Chips and oil lie on the rail, and the carriage runs over them at 3 m/s. This part wipes the rail at each end of the carriage.

It sits in a recess in a plastic cap: 39 wide, 2.5 deep, top at height 26.3 above the rail's foot, top corners of radius 2, open at the bottom. A flat steel plate is screwed over the recess and has to hold the part tight and closed to grease. Between heights 6.1 and 7.1 the ends of two side seals stand 0.5 out of the recess's floor.

The rail is 26 wide and 23.5 high, with a hollow in each flank down to an 18.2 waist between heights 11 and 19. Used grease should be able to escape outward. Keep the drag small, as the carriage is pushed by hand during fitting. It runs at up to 80 °C.

The part must follow the rail's whole section and bend, so it is moulded in NBR, which stands oil.

Its lip is 0.2 smaller than the rail all round. It slants outward, so it scrapes chips off ahead of it and lets old grease out beneath it. A groove in front frees the lip to bend, which keeps the drag down.

The whole part is 2.7 thick in a 2.5 recess. The extra 0.2 is taken by a bead on the back, 0.7 high and 0.6 wide, which the plate squeezes against the recess's floor. A narrow bead closes the joint with less force than a full face would. Its two legs end on top of the side seals, so the corners are shut as well.

Round its outside, the mould parts at the back face. The opening is narrowest at the lip, so its core draws out to the back and meets the other mould half at the lip's front edge. Flash forms there, and it has to be trimmed off clean along the whole lip before the part is fitted.

The model, in CadQuery:

```python
"""Wiper. The plate squeezes the bead, whose crest is X = 0, into the seat. The lip slants outward and bends on the steel rail all round."""

import math
import cadquery as cq

RAIL_H = 23.5
RAIL_HEAD = 13
RAIL_WAIST = 9.1
RAIL_BREAK = 0.8
RAIL_ARC = (15, 80)  # where its raceways begin and end, from the level of their row
BALL_D = 5.5
ROW_Y, ROW_MID, ROW_PITCH, CONTACT = 13, 15, 8, 45
ROWS = (ROW_MID - ROW_PITCH / 2, ROW_MID + ROW_PITCH / 2)
GROOVE_R = 0.52 * BALL_D
WALL = 2
PLAY = 0.2
WIPER_W = 39
WIPER_Z0 = 6.1
WIPER_Z = 26.3
WIPER_T = 2.7
LIP_L, LIP_T, LIP_ROOT, LIP_GROOVE, LIP_PRESS = 1.5, 0.5, 1.2, 0.3, 0.2
BEAD_W, BEAD_H, BEAD_DRAFT, BEAD_Y, BEAD_Z = 0.6, 0.7, 8, 18.7, 26
SEAL_Z = 7.1


def groove_centres(way):
    """Centres of four grooves that touch the balls at the contact angle: way is 1 in the body, -1 in the rail."""
    off, a = way * (GROOVE_R - BALL_D / 2), math.radians(CONTACT)
    return [(side * (ROW_Y - off * math.cos(a)), z + up * off * math.sin(a)) for side in (1, -1) for z, up in zip(ROWS, (-1, 1))]


def rail_outline(x, gap):
    """The section of rail 30 above its foot, at x, grown by gap. Between the raceways it falls away to the waist."""
    (y, low), (_, high) = groove_centres(-1)[:2]
    angles = (RAIL_ARC[0], sum(RAIL_ARC) / 2, RAIL_ARC[1])
    (y0, z0), (ym, zm), (y1, z1) = ((y - GROOVE_R * math.cos(a), GROOVE_R * math.sin(a)) for a in map(math.radians, angles))
    shoulder = z1 + (RAIL_HEAD - y1) / math.tan(math.radians(RAIL_ARC[1]))
    foot = [(RAIL_HEAD, 0), (RAIL_HEAD, low - shoulder), (y1, low - z1)]
    waist = [(y0, low - z0), (RAIL_WAIST, ROWS[0]), (RAIL_WAIST, ROWS[1]), (y0, high + z0)]
    head = [(y1, high + z1), (RAIL_HEAD, high + shoulder), (RAIL_HEAD, RAIL_H - RAIL_BREAK), (RAIL_HEAD - RAIL_BREAK, RAIL_H)]
    foot_l, waist_l, head_l = ([(-py, pz) for py, pz in reversed(side)] for side in (foot, waist, head))
    return (
        cq.Workplane("YZ")
        .workplane(offset=x)
        .polyline(foot)
        .threePointArc((ym, low - zm), waist[0])
        .polyline(waist[1:], includeCurrent=True)
        .threePointArc((ym, high + zm), head[0])
        .polyline(head[1:] + head_l, includeCurrent=True)
        .threePointArc((-ym, high + zm), waist_l[0])
        .polyline(waist_l[1:], includeCurrent=True)
        .threePointArc((-ym, low - zm), foot_l[0])
        .polyline(foot_l[1:], includeCurrent=True)
        .close()
        .offset2D(gap, "intersection")
        .val()
    )


def round_rail(*stations):
    """The room round the rail, through stations (x, gap)."""
    return cq.Workplane(obj=cq.Solid.makeLoft([rail_outline(x, gap) for x, gap in stations], True))


back = cq.Workplane("YZ").workplane(offset=BEAD_H)
plate = (
    back.moveTo(0, (WIPER_Z0 + WIPER_Z) / 2)
    .rect(WIPER_W, WIPER_Z - WIPER_Z0)
    .extrude(WIPER_T - BEAD_H)
    .edges("|X")
    .fillet(WALL)
)

# the bead's legs stand on the side seals
leg_z = SEAL_Z - PLAY / 2
inner_y, inner_z = BEAD_Y - BEAD_W, BEAD_Z - BEAD_W
bead = (
    cq.Workplane("YZ")
    .workplane(offset=BEAD_H)
    .moveTo(BEAD_Y, leg_z)
    .lineTo(BEAD_Y, BEAD_Z - WALL)
    .tangentArcPoint((BEAD_Y - WALL, BEAD_Z), relative=False)
    .lineTo(WALL - BEAD_Y, BEAD_Z)
    .tangentArcPoint((-BEAD_Y, BEAD_Z - WALL), relative=False)
    .lineTo(-BEAD_Y, leg_z)
    .lineTo(-inner_y, leg_z)
    .lineTo(-inner_y, BEAD_Z - WALL)
    .tangentArcPoint((WALL - BEAD_Y, inner_z), relative=False)
    .lineTo(BEAD_Y - WALL, inner_z)
    .tangentArcPoint((inner_y, BEAD_Z - WALL), relative=False)
    .lineTo(inner_y, leg_z)
    .close()
    .extrude(-BEAD_H, taper=BEAD_DRAFT)
)

# the lip's back and edge, and the groove that frees its front
lip_room = round_rail((BEAD_H, LIP_L), (WIPER_T - LIP_T, -LIP_PRESS), (WIPER_T, -LIP_PRESS))
groove = round_rail((BEAD_H + LIP_ROOT, LIP_L + LIP_GROOVE), (WIPER_T, LIP_L + LIP_GROOVE)).cut(
    round_rail((BEAD_H + LIP_ROOT, LIP_L), (WIPER_T, LIP_T - LIP_PRESS))
)

result = plate.union(bead).cut(lip_room).cut(groove)
```
